Please design the lower half of a face for a small table robot. It goes on the flat outer side of the front leg, and has to read as a beard from 2 m.

Measure up the leg from its foot, and outward from its centre line. The leg is 1.8 mm wide at the foot and widens evenly to 21.2 mm at 16.8 mm up, where a bend starts.

A moustache is stuck on afterwards and overlaps this part. Its lower edge is 15.8 mm up on the centre line, 12.2 mm at 3.3 out, 10.5 mm at 5.5 out and 10 mm at 8 out. A gap between the two should look like a mouth.

The foot hops on the table, so nothing may drag there. There is no other load. Learners apply it by hand, indoors; 10,000 a year.

A face needs only colour and outline, so this is self-adhesive PVC film, 0.15 mm thick, cut on a steel-rule die.

The lower edge is a smooth curve that starts 2.7 mm up the leg, which keeps the film off the table. The beard is widest, just under 14 mm, about 10 mm up. It is fuller than the tapering leg and overhangs it by up to about 1.4 mm a side. That gives a rounder beard, at the price of some bare adhesive behind the edge.

The upper corners reach 13.9 mm, so at 5.5 mm out they run 3.4 mm under the moustache and small errors in placing don't show. Between them the top edge dips to 10.9 mm. Under the moustache's edge at 15.8 mm that leaves a mouth 4.9 mm high.

The model, in build123d:

```python
"""Beard."""

from build123d import *

FILM = 0.15
BEARD_SIDE = ((0, 2.7), (3, 3.2), (5.6, 5.7), (6.8, 9.4), (6.2, 13.9))
BEARD_TOP = ((4.6, 13.9), (3.2, 12), (0, 10.9))
SIDES = (-1, 1)

with BuildPart() as sticker:
    with BuildSketch():
        with BuildLine():
            for half in (BEARD_SIDE, BEARD_TOP[::-1]):
                Spline(*[(-u, v) for u, v in half[:0:-1]], *half)
            for side in SIDES:
                Line(*[(side * u, v) for u, v in (BEARD_SIDE[-1], BEARD_TOP[0])])
        make_face()
    extrude(amount=FILM, dir=(0, 0, 1))

result = sticker.part
```
